Please design the latch lever of an SFP module, 100,000 a year. Coordinates are forward of the cage stop, right of centre, above the underside.

It turns in 1.5 mm notches at 3.4 forward, -0.65 up, spanning 3.1 to 4.7 each side. The cage needs a post 2.65 wide, 2.6 long and 0.65 deep, its front shoulder at -2.5, with a ramp behind. The post takes 90 N rearward and must withdraw 0.8.

A coil of 1.6 bore presses down with 1.6 N at -3.2 forward, -3.6 right, from 1.25 up.

A 0.9 mm bar circles 13.3 forward, -0.85 up, at radius 1.2. It starts 29 degrees above forward, idles 12 degrees, and ends 61 degrees below.

The floor above is at -0.3 from 3.4 to 12.9 forward, save where the notches' round runs on across it to 4.1, then open to 14.9 for bar and tail. Behind it the tunnel is 6.2 wide, its roof 0.1 up from 1.7 to 3.4 forward and 1.8 up from -1.05 to 1.7. On the axis 1.0 right, 4.05 up, clear a 5.6 flange (0 to 1.7) and a 4.4 collar (-5.9 to -2.4). The slot below narrows to 2.6 at the tail.

A pull must never open the latch. The pins' axis lies 0.33 below the middle of the post, so 90 N turns the post outward with 29 N·mm.

Post, pins, spring peg and tail make one zinc die casting, tumbled and nickel plated, with no undercuts. The 1.4 mm pins are 9.0 overall. Each takes 45 N at 0.8 from the 6.0 wide body: 36 / 0.27 = 134 MPa, under zinc's yield of about 220.

Tipping 10 degrees lifts the post's shoulder 5.9 x sin 10° = 1.0 mm. The 2.0 wide tail carries a 40 degree ramp, placed so that the bar touches it after 12 degrees and has tipped the lever 10 degrees at the end of its turn.

The arm is 0.9 thick. A 0.4 deep trough and a slanted groove in its top clear flange and collar when it is tipped. A lug on the left carries the spring on a tapered peg, 1.5 mm at its foot.

CAD program (FreeCAD, mm):

```python
"""Rocker."""

import FreeCAD as App
import Part
from FreeCAD import Vector
from math import cos, radians, sin, tan

POST_Y, POST_W, POST_L, POST_H = -2.5, 2.65, 2.6, 0.65  # latch post
AXIS_X, AXIS_Z = 1.0, 4.05
PLAY = 0.05
NOSE_Z = -0.3
SKIRT_Z = -1.35
BAY_FRONT = 12.2
WIRE = 0.9
BAIL_Y = 13.3
BAIL_Z = -0.85
CRANK = 1.2
CRANK_RISE = 29
CRANK_IDLE = 12
CRANK_WINDOW_Y = (12.9, 14.9)
ROCKER_Y, ROCKER_Z, PIN_D, PIN_L = 3.4, -0.65, 1.4, 9.0
ROCKER_W, ARM_Z, ARM_T, RISER_Y, TROUGH = 6.0, 0.05, 0.9, (0.2, 1.3), 0.4
ROCKER_SWING, POST_TIP, POST_LEAD = 10, 0.6, 0.15
TAIL_W, TAIL_Y, TAIL_END, TAIL_SLOPE, LUG_Z = 2.0, 10.0, 14.5, 40, 0.45
SPRING_AT = (-3.6, -3.2)
SPRING_D = 2.2
SPRING_Z = LUG_Z + 0.8
LATCH_T = 0.4
COLLAR_D = 4.4
FLANGE_D = 5.6
EDGE = 0.15
FILTER_Y = -8.9


def upright(points, z, height):
    """A prism on an outline in x and y, from z up by height."""
    outline = [Vector(x, y, z) for x, y in points + points[:1]]
    return Part.Face(Part.makePolygon(outline)).extrude(Vector(0, 0, height))


def sideways(points, half_width):
    """A prism on a profile in y and z, by half_width to each side."""
    profile = [Vector(-half_width, y, z) for y, z in points + points[:1]]
    return Part.Face(Part.makePolygon(profile)).extrude(Vector(2 * half_width, 0, 0))


def both_sides(half):
    return half + [(-x, y) for x, y in half[::-1] if x]


def tail_ramp(y):
    """Height of the ramp on the rocker's tail, which the crank meets after its idle turn."""
    crank, slope = radians(CRANK_RISE - CRANK_IDLE), radians(TAIL_SLOPE)
    return BAIL_Z + CRANK * sin(crank) - WIRE / 2 / cos(slope) + (BAIL_Y + CRANK * cos(crank) - y) * tan(slope)


top, bottom = ROCKER_Z + PIN_D / 2, ROCKER_Z - PIN_D / 2
tip, roof, keel = POST_Y - POST_L, ARM_Z + ARM_T, SKIRT_Z - LATCH_T
flank = [(POST_W / 2, POST_Y - 0.5), (POST_TIP / 2, tip)]

# arm, riser and tail; the slopes and the trough on top clear the support and the optics when the post is drawn in
rocker = sideways(
    [(tip, ARM_Z), (RISER_Y[0], ARM_Z), (RISER_Y[0], bottom), (TAIL_Y - 1, bottom), (TAIL_Y + 1, keel), (TAIL_END, keel),
     (TAIL_END, tail_ramp(TAIL_END)), (BAIL_Y, tail_ramp(BAIL_Y)), (CRANK_WINDOW_Y[0], NOSE_Z - EDGE), (BAY_FRONT, NOSE_Z),
     (ROCKER_Y, NOSE_Z), (ROCKER_Y, top), (RISER_Y[1], top - 0.35), (RISER_Y[1], roof - 0.6), (RISER_Y[1] - 0.6, roof),
     (POST_Y - 0.5, roof), (tip, roof - 0.4)],
    ROCKER_W / 2,
)
plan = upright(
    both_sides([(ROCKER_W / 2, tip), (ROCKER_W / 2, ROCKER_Y + 2), (TAIL_W / 2, TAIL_Y), (TAIL_W / 2, TAIL_END)]),
    -3, 6,
)
beside_post = upright(flank + [(ROCKER_W / 2, y) for _, y in flank[::-1]], -3, 6)
rocker = rocker.common(plan.cut(beside_post))

trough = Part.makeCylinder(
    FLANGE_D / 2, RISER_Y[1] - tip, Vector(AXIS_X, tip, roof - TROUGH + FLANGE_D / 2), Vector(0, 1, 0)
)
# room for the focus collar at full swing
collar_room = Part.makeCylinder(
    COLLAR_D / 2 + 2 * PLAY, ROCKER_Y - FILTER_Y, Vector(AXIS_X, FILTER_Y, AXIS_Z), Vector(0, 1, 0)
)
collar_room.rotate(Vector(0, ROCKER_Y, ROCKER_Z), Vector(1, 0, 0), ROCKER_SWING)
pin = Part.makeCylinder(PIN_D / 2, PIN_L)
pin.Placement = App.Placement(Vector(-PIN_L / 2, ROCKER_Y, ROCKER_Z), App.Rotation(Vector(1, 1, 1), 120))
rocker = rocker.cut(trough).cut(collar_room).fuse(pin)

# lug and peg for the spring
x, y = SPRING_AT
r = SPRING_D / 2
slot = Part.Wire([
    Part.LineSegment(Vector(x, y - r, LUG_Z), Vector(x + 1, y - r, LUG_Z)).toShape(),
    Part.Arc(Vector(x + 1, y - r, LUG_Z), Vector(x + 1 + r, y, LUG_Z), Vector(x + 1, y + r, LUG_Z)).toShape(),
    Part.LineSegment(Vector(x + 1, y + r, LUG_Z), Vector(x, y + r, LUG_Z)).toShape(),
    Part.Arc(Vector(x, y + r, LUG_Z), Vector(x - r, y, LUG_Z), Vector(x, y - r, LUG_Z)).toShape(),
])
lug = Part.Face(slot).extrude(Vector(0, 0, SPRING_Z - LUG_Z))
peg = Part.makeCone(0.75, 0.55, 0.8, Vector(x, y, SPRING_Z))
rocker = rocker.fuse(lug).fuse(peg)

# latch post of the SFP cage, with its ramp
post = upright(both_sides([(POST_W / 2, POST_Y), *flank]), -POST_H, ARM_Z + POST_H)
ramp = sideways([(POST_Y - 0.8, -POST_H), (tip, ARM_Z + POST_LEAD), (tip, -POST_H)], ROCKER_W)
result = rocker.fuse(post).cut(ramp).removeSplitter()
Part.show(result)
```
